- Covers the top of a hand lantern, carries its handle, and supports the pivot of a colour lever.
- Datum: table z = 0, centre axis.
- Body below: 102 mm outside, top edge at z = 150, with a small bead round it at z = 135.8 to rest on.
- Fastenings: a 3 mm pin at the rear and a thumbscrew boss with a 6 mm spigot at the front, both at z = 144.
- Pivot post on the axis: 3 mm tail, riveted through the top and a stiffening plate soldered under it, 24 mm across and 0.5 mm thick; inside of the top at z = 187.5.
- Lever: a 3 mm wire leaves horizontally at z = 183.5, turns upward at 29.5 mm radius, and swings 29.5° each side of front. The lid stops it, against a 30 N push.
- Handle feet, 23 mm wide, soldered front and rear between 41 and 49 mm radius.
- Two inner ears, each held by a 3 mm rivet, 67.5° round from the handle's line.
- 100 N pull on the handle; rain from above.
- 2,000 a year, without press dies.

Everything here is round except the lever's opening, so the lid is spun from 0.5 mm brass and then drilled and slotted.

The skirt has a 102.6 mm bore, 0.3 mm clear of the body, and overlaps it by 13 mm so that rain runs off outside. Its lower rim is curled outward and rests on the body's bead.

Above the skirt, a dome with an arc of 24.5 mm radius gives the handle's feet and the ears a smooth surface to be soldered to. From there a cone rises at about 52° to a flat top for the post.

The wire crosses this cone at about 24 mm radius. The slot is milled straight down through the slope, between 20.5 and 27.5 mm radius, so the flat round the post stays whole. Its ends meet the wire at 29.5° each way and need no separate stop. The slot stays open, so some rain can get in.

The lid is nickel plated after soldering.

CAD program (OpenSCAD, mm):

```openscad
// Lid.

$fn = 96;

T = 0.5;
// fit of the skirt on the body; play of the ears' rivets; play of boss, pin and post in their holes
SLIP = 0.3;
GAP = 0.2;
PLAY = 0.1;
BIG_RIVET = 3;
BODY_R = 51;
LID_LOCK_Z = 144;
PIN_D = 3;
BOSS_SPIGOT_D = 6;
CROWN_Z = 187.5;
CROWN_R = 20.3;
SLOT_R = [22, 26];
SKIRT_R = BODY_R + SLIP;
LID_RIM_Z = 136.95;
// centre and outer radius of the dome's arc
DOME_X = 24.5;
DOME_Z = 149;
DOME_R = 24.5;
RIVET_SLOPE = 55;
BRIDGE_TURN = 67.5;

// A point lift off the dome where it slopes so many degrees; with half, the corner of the tangents that far to each side.
function dome(slope, lift = 0, half = 0) =
    let (r = (DOME_R + lift) / cos(half))
    [DOME_X + r * sin(slope), DOME_Z + r * cos(slope)];

// x, z, radius of the bend
LID = [
    [0, CROWN_Z],
    [CROWN_R, CROWN_Z, 2],
    concat(dome(19, -T, 7), [1.6]),
    concat(dome(51, -T, 25), [DOME_R - T]),
    concat(dome(81, -T, 5), [1.6]),
    [SKIRT_R, 151.8, 1.2],
    [SKIRT_R, LID_RIM_Z, 1.4],
    [54.3, LID_RIM_Z, 1.4],
    [54.3, 139.8, 1.4],
    [52.2, 139.8]
];
SWING = 28;
WIRE_D = 3;
STOP = SWING + 1.5;  // the lever clicks into place at SWING, 1.5° before the wire meets the end of the slot
POST_TIP_D = 3;

// turn about the axis, radius, height, slope of the wall, diameter
LID_HOLES = [
    [180, SKIRT_R + T, LID_LOCK_Z, 90, BOSS_SPIGOT_D + PLAY],
    [0, SKIRT_R + T, LID_LOCK_Z, 90, PIN_D + PLAY],
    [0, 0, CROWN_Z + T, 0, POST_TIP_D + PLAY],
    for (a = [180, 0])
        concat([BRIDGE_TURN + a], dome(RIVET_SLOPE), [RIVET_SLOPE, BIG_RIVET + GAP])
];

function unit(v) = v / norm(v);
function left_of(d) = [-d.y, d.x];
function xy(p) = [p[0], p[1]];
function bend(corner) = len(corner) > 2 ? corner[2] : 0;

// The corners of the line that runs gap to the left of a section.
function beside(path, gap) =
    let (
        last = len(path) - 1,
        left = [for (i = [0 : last - 1]) left_of(unit(xy(path[i + 1]) - xy(path[i])))]
    )
    [
        for (i = [0 : last])
            let (
                a = left[max(i - 1, 0)],
                b = left[min(i, last - 1)],
                q = xy(path[i]) + (a + b) * (gap / (1 + a * b))
            )
            [q[0], q[1], len(path[i]) > 2 ? path[i][2] - gap * (cross(a, b) > 0 ? 1 : -1) : 0]
    ];

// The closed section through these corners, of which the first is sharp, with a tangent arc in each that has a radius.
function outline(corners) =
    let (n = len(corners))
    [
        xy(corners[0]),
        for (i = [1 : n - 1])
            let (
                point = xy(corners[i]),
                a = unit(point - xy(corners[i - 1])),
                b = unit(xy(corners[(i + 1) % n]) - point),
                r = bend(corners[i]),
                turn = atan2(cross(a, b), a * b),
                side = sign(turn),
                start = point - a * (r * tan(abs(turn) / 2)),
                centre = start + left_of(a) * (side * r),
                steps = ceil(abs(turn) * sqrt(r) / 16)  // finer on large radii
            )
            for (k = [0 : steps])
                let (t = turn * k / max(steps, 1))
                centre - (left_of(a) * cos(t) - a * sin(t)) * (side * r)
    ];

// The section of a sheet that lies to the left of path, or to the right if thickness is negative.
module strip(path, thickness) {
    other = beside(path, thickness);
    polygon(outline(concat(path, [for (i = [len(other) - 1 : -1 : 0]) other[i]])));
}

module sector(inner, outer, start, end, steps = 24) {
    angles = [for (k = [0 : steps]) start + (end - start) * k / steps];
    polygon(concat(
        [for (a = angles) outer * [cos(a), sin(a)]],
        [for (k = [steps : -1 : 0]) inner * [cos(angles[k]), sin(angles[k])]]
    ));
}

// The tool for a hole square to the wall.
module drill(turn, r, z, slope, d) {
    rotate([0, 0, turn])
        translate([r, 0, z])
            rotate([0, slope, 0])
                cylinder(d = d, h = 2 * (1.5 + d / 4), center = true);
}

difference() {
    rotate_extrude($fn = 180)
        strip(LID, T);

    for (hole = LID_HOLES)
        drill(hole[0], hole[1], hole[2], hole[3], hole[4]);

    // the ends of this slot stop the lever
    translate([0, 0, CROWN_Z + T])
        linear_extrude(height = 24, center = true)
            offset(r = WIRE_D / 2)
                sector(SLOT_R[0], SLOT_R[1], 180 - STOP, 180 + STOP);
}
```
